- Carries charging current from an outside contact plate, through a plastic box wall, to a cable lug inside.
- The wall is 3 mm thick with a 7.2 mm hole. The plastic creeps when squeezed, so it must not lie in the clamped joint.
- Outside: a copper contact 4 mm thick, lying on the wall and countersunk for an M4 screw 16 mm long overall.
- Inside: a ring lug 0.8 mm thick and 8 mm wide, then a lock nut 5 mm high. The screw must fill the nut.
- Current up to 15 A; screw clamp force about 2 kN.
- Outdoor air, damp.
- Needed: 400 a year.

If the screw squeezed the wall, the joint would loosen as the plastic creeps, and a loose joint heats. So metal must run unbroken from contact to lug. The bush has a 7 mm shank, 3.1 mm long, in the 3 mm wall. Its flange therefore stops 0.1 mm clear of the plastic.

The flange is 11 mm across, wider than the lug, and 3 mm thick. Contact, bush, lug and nut then add up to 4 + 6.1 + 0.8 + 5 = 15.9 mm, which the 16 mm screw just fills. The bore is 4.5 mm.

Free-cutting brass turns cleanly from bar and conducts well. The smallest face, inside the 0.3 mm chamfer, has 16 mm², so 2 kN gives about 123 MPa. Nickel plating keeps the contact faces from tarnishing.

CAD program (CadQuery, mm):

```python
"""Terminal bush. Its shank is a little longer than the box's wall is thick, so that the terminal screw clamps contact, bush and lug, and no plastic"""

import cadquery as cq

TERMINAL_BUSH, TERMINAL_BUSH_L, TERMINAL_FLANGE_T = 7, 3.1, 3
CLEAR = {2.5: 2.9, 3: 3.4, 4: 4.5, 5: 5.5, 6: 6.6, 8: 9}

r, bore, top = TERMINAL_BUSH / 2, CLEAR[4] / 2, TERMINAL_BUSH_L + TERMINAL_FLANGE_T
bush = (
    cq.Workplane("XZ")
    .polyline([(bore, 0), (r - 0.3, 0), (r, 0.3), (r, TERMINAL_BUSH_L), (r + 2, TERMINAL_BUSH_L), (r + 2, top), (bore, top)])
    .close()
    .revolve(360, (0, 0, 0), (0, 1, 0))
)

result = bush
```
